- Plain bearing for a propeller hub, for both radial load and thrust, lubricated only by seawater.
- Two sit back to back in an acetal cap, one facing each way: 400 a year for 200 thrusters.
- Datum: the seat face in the cap.
- Cap: 12 mm bore, 9 mm long between the two seat faces. Round each seat is a recess 16.2 x 14.7 mm, with 4 mm corners, 1.5 mm deep.
- Axle: fixed steel journal, 8.85 mm across.
- Steel thrust face: 2.7 mm from the seat; 0.2 mm of that is end play.
- The bush must turn with the cap, never in it.
- Up to 48 N of thrust at 2,600 rpm. Drag counts, as motor torque is short.
- Water must reach the running faces.

Low drag in water points to PTFE, with a carbon filler against wear. It is turned, since a few hundred a year don't need a mould, and seat and bore are cut in one chucking.

The seat is 12.08 mm across for a press in the 12 mm bore. That squeezes the bush, so its bore is cut at 9.08 mm and closes to about 9. It is 4 mm long, so two bushes leave 1 mm between them.

PTFE creeps, and a press alone might let it turn. The flange therefore has two flats, 14.5 mm apart, that lock in the recess. It is 2.5 mm thick, which leaves the 0.2 mm of end play.

Two crossing grooves, 2.5 mm wide and 0.6 mm deep, bring water across the thrust face. About 68 mm² of it is left to run on steel: 48 / 68 = 0.7 MPa, at nearly 2 m/s. Wear at that speed has to be tested.

CAD program (CadQuery, mm):

```python
"""Wet bush. Its flange stands on z = 0. The bore closes to its size as the bush is pressed in."""

import cadquery as cq

EDGE = 0.3  # broken edge
JOURNAL_D = 9
THRUST_D = 16
THRUST_T = 2.5
WATERWAY_W, WATERWAY_DEEP, WATERWAY_ANGLES = 2.5, 0.6, (45, 135)
THRUST_FLATS = 14.5
BUSH_D = 12
BUSH_L = 4
BUSH_PRESS = 0.08
BUSH_LEAD = 1.2

bore, seat = JOURNAL_D + BUSH_PRESS, BUSH_D + BUSH_PRESS
bush = (
    cq.Workplane("XZ")
    .polyline([
        (bore / 2 + EDGE, -BUSH_L),
        (seat / 2 - EDGE, -BUSH_L),
        (seat / 2, -BUSH_L + EDGE),
        (seat / 2, 0),
        (THRUST_D / 2, 0),
        (THRUST_D / 2, THRUST_T),
        (bore / 2 + BUSH_LEAD, THRUST_T),
        (bore / 2, THRUST_T - BUSH_LEAD),
        (bore / 2, -BUSH_L + EDGE),
    ])
    .close()
    .revolve(360, (0, 0), (0, 1))
    .intersect(cq.Workplane("XY").box(2 * THRUST_D, THRUST_FLATS, 3 * BUSH_L))
)
for angle in WATERWAY_ANGLES:  # waterways in the face that runs on steel
    bush = bush.cut(
        cq.Workplane("XY", origin=(0, 0, THRUST_T))
        .transformed(rotate=(0, 0, angle))
        .rect(2 * THRUST_D, WATERWAY_W)
        .extrude(-WATERWAY_DEEP)
    )

result = bush
```
